- Floor of a quadcopter's electronics bay, and upper half of the clamp that holds four 7 mm thick arms. 1,000 a year.
- Datum: centre line, y toward the tail, in mm.
- Arm screws, M3 from below, end in press nuts with 4.25 mm seats at (0, -49), (0, 23), (±35, -43), (±31, 54.5).
- Standoffs, 6 mm across, each on an M3 screw: (±21.5, -133.5), (0, -99), (±21.5, -65), (±23.5, 18), (0, 67.5), (±17, 161).
- Flight boards: 30.5 mm square, M3, centred at y = -12.
- Video transmitter: 20 and 25.5 mm squares, M2, between y = 80 and 145; position adjustable.
- Two upright camera plates, 2.5 mm thick, centred at x = ±16.25. Each has two tabs 8 mm long, at y = -148 and -127, and must stand unaided after a push by thumb.
- Each rear arm brings 7.6 N m at full thrust, each front arm 5.4 N m.
- Outdoors; low mass matters.

Everything here lies in one plane, so the plate is routed from 3 mm carbon epoxy sheet in one outline with plain through holes. Lobes widen it to about 88 mm where the arms are clamped. Between them, and along the neck and the transmitter bay, it narrows to 40 to 46 mm, and windows take out sheet that holds no screw.

The transmitter squares repeat at three places 15 mm apart, which gives the adjustment. A 30.5 mm M3 square sits among them for larger units.

Each camera tab slot is 2.8 mm wide, with 0.3 mm of play across the laminate. Along the plate, only the outer ends of a pair of tabs grip, by 0.05 mm in all. The inner ends have about 0.2 mm of play, so that a thumb can push the plate in. The slots' corners are relieved at 1.2 mm radius, since a router leaves no square corner.

The sheet is a 0/90 weave of 50 GPa or more, for stiffness: phenolic laminate, at about 7 GPa, would bend some seven times as far under the arms' load. Carbon epoxy is a little denser, at about 1.55 against 1.4 g/cm³, which adds some 7 g to the plate. It also conducts, so the boards' solder joints must be kept off it, and its dust must be drawn off at the router.

CAD program (build123d, mm):

```python
"""Main plate."""

from build123d import *

MAIN_T = 3  # carbon epoxy, 0/90 weave, 50 GPa or more
M3_CLEAR, M2_CLEAR = 3.2, 2.2
NUT_SEAT = 4.25  # for the broaching nut KF2-M3
RELIEF_R = 1.2  # corner relief at tabs and slots


def pair(x, y):
    """A place and its mirror image in the centre line."""
    return [(x, y), (-x, y)]


def square(side, y):
    """Four places on a square that is centred on the centre line."""
    return pair(side / 2, y - side / 2) + pair(side / 2, y + side / 2)


NOSE_POST = (21.5, -133.5)
FRONT_POST = (21.5, -65)
REAR_POST = (23.5, 18)
TAIL_POST = (17, 161)
NOSE_MID_POST = (0, -99)
TAIL_MID_POST = (0, 67.5)
FRONT_NUT = (35, -43)
REAR_NUT = (31, 54.5)
FRONT_KEY = (0, -49)  # the screw that both front roots share
REAR_KEY = (0, 23)
ARM_POSTS = pair(*FRONT_POST) + pair(*REAR_POST)
NOSE_POSTS = pair(*NOSE_POST) + [NOSE_MID_POST]
TAIL_POSTS = pair(*TAIL_POST) + [TAIL_MID_POST]
POSTS = ARM_POSTS + NOSE_POSTS + TAIL_POSTS
NUTS = pair(*FRONT_NUT) + pair(*REAR_NUT) + [FRONT_KEY, REAR_KEY]
STACK, STACK_Y = 30.5, -12  # flight controller standard, 30.5 x 30.5 M3
STACK_SCREWS = square(STACK, STACK_Y)
VTX_SIDES = (20, 25.5)  # video transmitter standards, 20 x 20 and 25.5 x 25.5 M2
VTX_Y, VTX_PITCH = 112, 15
VTX_M2_HOLES = [p for side in VTX_SIDES for k in (-1, 0, 1) for p in square(side, VTX_Y + k * VTX_PITCH)]
VTX_M3_HOLES = square(STACK, VTX_Y - VTX_PITCH / 2)  # between the M2 holes
REAR_LOBE = [(31, 65, 3), (39, 62.5, 5), (42, 53, 10), (41.5, 40, 20), (43, 28, 3), (23, 4, 6)]
FRONT_LOBE = [(23, -28.5, 6), (44.5, -39.5, 3), (39, -66, 2)]
MAIN_OUTLINE = [
    (0, 170, 30), (21.5, 168, 4),  # tail
    (26.5, 139, 2), (20, 131, 6), (20, 66, 6), (25, 59, 3),  # transmitter bay
    *REAR_LOBE, *FRONT_LOBE, (32, -70.5, 1), (23, -70.5, 2),
    (22, -120, 14), (28.5, -130, 2),  # neck
    (27, -150, 20), (20.5, -161.5, 3), (0, -163.5, 60)]  # chin
MAIN_TAIL_WINDOW = [(0, 151, 2), (10.5, 156, 1.5), (10.5, 164, 2)]
MAIN_WINDOWS = [
    [(1.5, 148, 1.5), (10.5, 152.5, 1.5), (12.5, 148.5, 1.5), (7.5, 143, 2), (7, 129, 2), (1.5, 126, 1.5)],  # under the transmitter
    [(3, 62, 1.5), (15, 67.5, 2), (15, 55.5, 2), (3, 50, 1.5)],  # behind the rear roots
    [(3.5, 44.5, 1.5), (15.5, 50, 2), (18.5, 41, 2), (13, 36.5, 5), (3.5, 36.5, 1.5)],
    [(2.5, -80.5, 2), (14.5, -74.5, 1.5), (13.5, -93, 3), (2.5, -93, 2)],  # ahead of the front roots
    [(11.5, -118, 2), (11.5, -136, 10), (7, -151, 2), (2, -151, 2), (4, -126, 6)]]  # under the camera
CAMERA_GAP, CAMERA_PLATE_T = 30, 2.5
CAMERA_PLATE_X = (CAMERA_GAP + CAMERA_PLATE_T) / 2
TILT_Y = -143
TAB_L = 8
TAB_TIGHT = 0.05
TAB_PLAY = 0.3  # across the laminate, whose thickness holds 0.2
FOOT_TABS = (16, -5)
FOOT_TAB_PLAY = 0.2  # at the foot tabs' inner ends: only their outer ends grip, so that a thumb can push the plate in


def both_sides(half):
    """A closed outline from its right half."""
    return half + [(-x, y, r) for x, y, r in reversed(half) if x]


def rounded(corners):
    """The face inside corners (x, y, radius)."""
    with BuildSketch(mode=Mode.PRIVATE) as shape:
        with BuildLine():
            FilletPolyline(*[c[:2] for c in corners], radius=[c[2] for c in corners], close=True)
        make_face()
    face = shape.face()
    return face if face.normal_at().Z > 0 else -face


def with_twin(corners):
    """A window and its twin on the other side."""
    return [rounded(corners), rounded([(-x, y, r) for x, y, r in corners])]


def tab_slot(end_play=0):
    """Room for a camera plate's tab, relieved at the corners."""
    wide, long = CAMERA_PLATE_T + TAB_PLAY, TAB_L - TAB_TIGHT + end_play
    with BuildSketch(mode=Mode.PRIVATE) as slot:
        Rectangle(wide, long)
        with GridLocations(0, long - 2 * RELIEF_R, 1, 2):
            SlotCenterToCenter(wide, 2 * RELIEF_R)
    return slot.sketch


with BuildPart() as plate:
    with BuildSketch():
        add(rounded(both_sides(MAIN_OUTLINE)))
        add(rounded(both_sides(MAIN_TAIL_WINDOW)), mode=Mode.SUBTRACT)
        for window in MAIN_WINDOWS:
            add(with_twin(window), mode=Mode.SUBTRACT)
        for y, inward in zip(FOOT_TABS, (-1, 1)):
            with Locations(*pair(CAMERA_PLATE_X, TILT_Y + y + inward * FOOT_TAB_PLAY / 2)):
                add(tab_slot(FOOT_TAB_PLAY), mode=Mode.SUBTRACT)
    extrude(amount=MAIN_T)
    with Locations(*POSTS, *STACK_SCREWS, *VTX_M3_HOLES):
        Hole(M3_CLEAR / 2)
    with Locations(*VTX_M2_HOLES):
        Hole(M2_CLEAR / 2)
    with Locations(*NUTS):
        Hole(NUT_SEAT / 2)

result = plate.part
```
